Eight times in each robot, 800 times a year, the end of a forearm hinge must be closed and its bearing's inner ring clamped. Taking the bearing's outer face as datum, the inner ring spans 30 to 35.4 mm, and the 30 mm pin inside it ends level at one end of the hinge and 0.6 mm lower at the other, with four M4 threads on a 22 mm circle. The outer ring, 47 mm across, ends level with the datum, and a 49.8 mm snap ring lies 1.7 mm below it; both stand still in a lug rounded to 63 mm while pin and inner ring swing, in a hall with dust and splashes.

This disc turns with the pin, so it may touch the pin and the inner ring, but nothing that stands still. A boss 35 mm across and 0.5 mm high does that. It bears on the inner ring's face, and the rest of the disc passes 0.5 mm above the outer ring.

At one end of the hinge the disc is screwed flat onto the pin as a head. At the other the pin lies 0.6 mm lower than the ring, so the four M4 screws pull the boss onto the ring and clamp it.

The outside is 58 mm, which covers bearing and snap ring by 4 mm all round and shields the bearing's seal from splashes, yet stays inside the lug's edge.

It is turned from 6061-T6 bar, 5 mm thick. Under the countersunk heads 2.8 mm is left to carry the clamping force, and the outer face stays flush.

The part in CadQuery (millimetres):

```python
"""Hinge cap."""

import cadquery as cq

LEAD = 0.5  # chamfer of the rim, and height of the boss
CLEARANCE = {3: 3.4, 4: 4.5, 6: 6.6, 8: 9, 10: 11}
SUNK_HEAD = 2.24  # ISO 10642: head over thread diameter
HINGE_CAP_D = 58
HINGE_CAP_T = 5
HINGE_CAP_PCD = 22
SPACER_NOSE_D = 35

d = 4

# A cap whose boss clamps the bearing's inner ring and clears the outer one.
cap = (
    cq.Workplane("XY")
    .circle(SPACER_NOSE_D / 2)
    .extrude(LEAD)
    .faces(">Z")
    .workplane()
    .circle(HINGE_CAP_D / 2)
    .extrude(HINGE_CAP_T - LEAD)
    .faces(">Z")
    .edges()
    .chamfer(LEAD)
)

result = (
    cap.faces(">Z")
    .workplane()
    .polarArray(HINGE_CAP_PCD / 2, 0, 360, 4)
    .cskHole(CLEARANCE[d], SUNK_HEAD * d, 90)
)
```
